Two levers, one either side of a frame rail, turn together on a single pivot that we want to be able to take out; 800 a year for the mower's lift. Start from the outer face of the outer lever and measure inboard:

- outer lever, 0 to 6 mm, with a 12 mm bush, 16 mm outside
- fixed sleeve in the rail, 10 to 47 mm, bore 12.1 mm
- inner lever, 51 to 57 mm, with the same bush size
- then an M10 washer, 2 mm thick, and a locking nut 11.4 mm high

The levers must keep about 0.5 mm of end play each side, even with the nut fully tight. The outer lever may load the pivot with 2,550 N. It swings slowly through 30°, in wet and dirt.

End play that survives a tight nut calls for a shoulder. The plain shank is 58 mm long, 1 mm more than the levers span, and the washer seats on its end. The nut then clamps the bolt's own shoulder, and the levers stay free.

The shank is 11.95 mm, a running fit in the 12 mm bushes. The outer lever's middle is 7 mm from the sleeve, so 2,550 N bends the shank by 18 N m: 107 MPa, well within C45.

The head is a hexagon, 19 mm across flats and 7 mm thick. That is wider than the 16 mm bush, so the lever can't work off over it. Turning from 19 mm hexagon bar leaves the head as it comes.

A 2 mm undercut lets the M10 thread run out. The bolt ends 17 mm past the shoulder, enough for washer and nut. It is zinc-plated.

The model, in OpenSCAD:

```openscad
// Pivot bolt. A shoulder bolt from hexagon bar; the origin lies under the head.

$fn = 96;

HEAVY = 6;  // levers and lugs
INNER_X = 246;  // the levers' inboard faces
OUTER_X = 297;
PIN_D = 12;
PIN_PLAY = 0.05;
END_PLAY = 0.5;
PIVOT_AF = 19;
PIVOT_HEAD = 7;
PIVOT_THREAD_L = 17;
PIVOT_GRIP = OUTER_X + HEAVY - INNER_X + 2 * END_PLAY;

d = PIN_D - PIN_PLAY;
tip = PIVOT_GRIP + PIVOT_THREAD_L;
eps = 0.01;

// Half a section, [diameter, z] corner by corner, revolved about z.
module turned(profile) {
    rotate_extrude()
        polygon([for (c = profile) [c[0] / 2, c[1]]]);
}

union() {
    translate([0, 0, -PIVOT_HEAD])
        cylinder(h = PIVOT_HEAD, r = PIVOT_AF / 2 / cos(30), $fn = 6);
    turned([
        [0, -eps], [d, -eps], [d, PIVOT_GRIP],
        [7.8, PIVOT_GRIP], [7.8, PIVOT_GRIP + 2], [10, PIVOT_GRIP + 2],
        [10, tip - 1], [8, tip], [0, tip]
    ]);
}
```
